- Lets a bolt clamp a hollow roll-bar leg to a roller's frame without squashing the leg.
- Datum: frame face, bolt axis.
- Leg: box tube 100 × 50 mm with 6 mm wall, its 100 mm face flat on the frame. It can be cut to suit, but keep at least 25 mm of that face on each side.
- Bolt: M20 × 100, tightened to 130 kN, under it a washer 37 mm across and 3 mm thick.
- Frame thread: 30 mm deep, starting at the frame face; the bolt should use all of it.
- Nothing may stand out more than 100 mm from the frame face.
- Outdoors. 200 a year.

The clamping force must go past the thin tube walls, straight from washer to frame. A thick-walled tube, sawn square and welded into the leg, does this with no turning.

The bolt sets the length: 100 − 3 for the washer − 30 of thread leaves 67 mm. The sleeve therefore runs through the 50 mm leg and stands 17 mm proud. With the bolt head, the stack ends about 83 mm from the frame.

At 40 mm outside, it supports the whole washer and leaves 30 mm of the leg's face on each side. The 8 mm wall gives a 24 mm bore, 4 mm more than the bolt, which takes up errors between the two holes of a leg.

The section is 804 mm², so 130 kN presses it to 162 MPa. Directly under the washer it is 209 MPa, still below the 235 MPa yield of S235.

The model, in OpenSCAD:

```openscad
// Crush sleeve.

$fn = 96;

rops_tube = [100, 50, 6, 12];
sleeve_d = 40;
sleeve_wall = 8;
sleeve_l = rops_tube[1] + 17;
eps = 0.01;

difference() {
    cylinder(d = sleeve_d, h = sleeve_l);
    translate([0, 0, -eps])
        cylinder(d = sleeve_d - 2 * sleeve_wall, h = sleeve_l + 2 * eps);
}
```
